- Closes the top of a countertop rice machine's body round its removable hopper.
- Datum: centre plane x = 0, y rearward, z up from the counter.
- Side covers end at z 449 and x ±175; the body's rear is at y 540. The front panel leans back 25° and reaches y 251 at z 449.
- Frame flanges have their upper face at z 445 and are 3 mm thick, with screw holes at x ±150, y 335 and 465, reached from below.
- At this cover's height the hopper's collar spans x ±115.8, y 300 to 500. This cover locates it sideways only; other parts carry its weight.
- To unhook, the hopper moves 3 mm forward while it rises 5 mm, then straight up. Its gears and shafts, and a ledge above them, reach x -127 and y 474.
- The upper hopper overhangs from z 479.
- Wet cloths, warm rice, hands resting on it.
- 800 a year.

This is a shallow shell with visible radii and four hidden fixings, and 800 a year suits moulding it in ABS. Walls are 3 mm, and the outside tapers 1.5° at the sides to leave the mould. The top lies at z 468, at least 11 mm under the upper hopper.

The opening leaves about 0.6 mm each side of the collar, which locates it. In front it leaves 4 mm, because the hopper must come 3 mm forward to unhook. On the left it widens to x -127.5 as far back as y 475, so the gears and shaft ends lift through. Behind that it returns to the collar's width.

Four 9 mm bosses reach down to the flanges at z 445, so no screw shows. Each is cored 20 mm deep at 3.8 mm for a tapping screw, which leaves 3 mm of top above the core.

The part in CadQuery (millimetres):

```python
"""Top cover."""

from math import cos, radians, tan
import cadquery as cq

WALL, DRAFT, SEAM = 3, 1, 0.4
BODY_X = 175
BODY_REAR = 540
BODY_TOP = 468
SEAM_HIGH = 449
FASCIA_NOSE = (209, 360)
FASCIA_LEAN = 25
BOSS_D = 9
PILOT_D = 3.8
TOP_BOSS_X, TOP_BOSS_Y = 150, (335, 465)
COLLAR_X = 116
COLLAR_Y = (300, 500)
GEAR_WAY = (127.5, 475)
FRAME_TOP = 445


def outline(z, points):
    """A closed wire at height z through square corners (x, y, radius)."""
    corners = []
    for k, (x, y, radius) in enumerate(points):
        here, before, after = (cq.Vector(*q[:2]) for q in ((x, y), points[k - 1], points[(k + 1) % len(points)]))
        corners.append((here + (before - here).normalized() * radius, here + (after - here).normalized() * radius))
    path = cq.Workplane("XY", origin=(0, 0, z)).moveTo(corners[-1][1].x, corners[-1][1].y)
    for start, end in corners:
        path = path.lineTo(start.x, start.y).tangentArcPoint((end.x, end.y), relative=False)
    return path.close()


def fascia_y(z):
    return FASCIA_NOSE[0] + (z - FASCIA_NOSE[1]) * tan(radians(FASCIA_LEAN))


def top_skin(wall=0):
    def plan(z):
        inset, front = wall + (z - SEAM_HIGH) * tan(radians(1.5)), fascia_y(z) + wall / cos(radians(FASCIA_LEAN))
        x, rear = BODY_X - inset, BODY_REAR - inset
        return outline(z, [(-x, front, 10 - wall), (x, front, 10 - wall), (x, rear, 7 - wall), (-x, rear, 7 - wall)]).val()

    shape = cq.Solid.makeLoft([plan(SEAM_HIGH + SEAM - bool(wall)), plan(BODY_TOP - wall)], True)
    return cq.Workplane(obj=shape).faces(">Z").edges().fillet(4.5 - wall)


places = [(x, y) for x in (-TOP_BOSS_X, TOP_BOSS_X) for y in TOP_BOSS_Y]
x, front, rear, (wide, deep) = COLLAR_X + 0.5, COLLAR_Y[0] - 4, COLLAR_Y[1] + 2, GEAR_WAY
opening = [(-wide, front, 4), (x, front, 4), (x, rear, 8), (-x, rear, 8), (-x, deep, 2), (-wide, deep, 2)]

boss_plane = cq.Workplane("XY", origin=(0, 0, FRAME_TOP))
bosses = boss_plane.pushPoints(places).circle(BOSS_D / 2).extrude(BODY_TOP - FRAME_TOP - 2, taper=-0.6)
# The cored holes of the bosses
pilots = (
    cq.Workplane("XY", origin=(0, 0, FRAME_TOP))
    .pushPoints(places)
    .circle(PILOT_D / 2)
    .extrude(BODY_TOP - FRAME_TOP - WALL, taper=0.55)
)

cover = (
    top_skin()
    .cut(top_skin(WALL))
    .cut(outline(BODY_TOP - 5, opening).extrude(8, taper=DRAFT))  # passes the lower hopper and its gears, and seats it sideways
    .union(bosses)
    .cut(pilots)
)

result = cover
```
